- A satellite's arming plug sits on its top deck and must not be knocked or pulled by accident. This part holds the plug and guards it, yet lets fingers reach it from above.
- Datum: a point on the deck's upper face.
- The plug's body is 18 across and 20 high above its seat, with an M12 x 1 thread 8 long. Its leads go down through a 13 mm hole in the deck at (-17, 17).
- The deck is 2 thick here, with three 4.5 mm holes at radius 30, at 45, 225 and 315 degrees. They can be reached from below before the deck goes on.
- The solar cells' board begins 48 from the datum.
- Loads: 8 g at launch, and knocks from hands and tools.
- Outdoors in vacuum and sunlight, so no trapped air.
- Yearly need: one.

An open cup does the job: the plug screws into its floor and the wall stands round it. The plug's thread is 8 mm long, so the floor is 8 mm thick and the thread is used in full. The plug then reaches 28 mm above the deck. The wall goes to 33, so anything laid across the rim misses it by 5 mm.

The outside is 88 mm across, which leaves 4 mm to the cells' board, and the wall is 4 mm thick. The bore of 80 mm leaves room for fingers on the plug's inner side. Being open, the cup traps no air.

I turn and bore it from 6061 bar. Left square, the rim's inner edge would be sharp just where fingers reach in, so it is broken by 0.5 mm on the lathe, like the outer one. The M12 hole and three M4 holes follow in a jig, as they lie off the axis. The M4 threads go right through the floor; an M4 x 8 screw from below passes the 2 mm deck and holds in 6 mm. No screw head shows on top, where it could catch a sleeve. Under the deck nobody would see one work loose, so the three screws are locked with epoxy.

The model, in CadQuery:

```python
"""Canister."""

from math import cos, radians, sin
import cadquery as cq

CANISTER_D = 88
CANISTER_H = 33
CANISTER_SCREW_R = 30
ARMING_PLUG = (-17, 17)


def polar(r, angle):
    return r * cos(radians(angle)), r * sin(radians(angle))


CANISTER_SCREWS = [polar(CANISTER_SCREW_R, a) for a in (45, 225, 315)]
CANISTER_CUP = [(0, 0), (CANISTER_D / 2 - 0.5, 0), (CANISTER_D / 2, 0.5), (CANISTER_D / 2, CANISTER_H - 0.5), (CANISTER_D / 2 - 0.5, CANISTER_H), (40.5, CANISTER_H), (40, CANISTER_H - 0.5), (40, 8), (0, 8)]  # the rim is broken on both edges, for fingers


def make_canister():
    cup = cq.Workplane("XZ").polyline(CANISTER_CUP).close().revolve(360, (0, 0), (0, 1))
    screws = cq.Workplane("XY").pushPoints(CANISTER_SCREWS).circle(4 / 2).extrude(8)
    plug = cq.Workplane("XY").center(*ARMING_PLUG).circle(12 / 2).extrude(8)
    return cup.cut(screws).cut(plug)


result = make_canister()
```
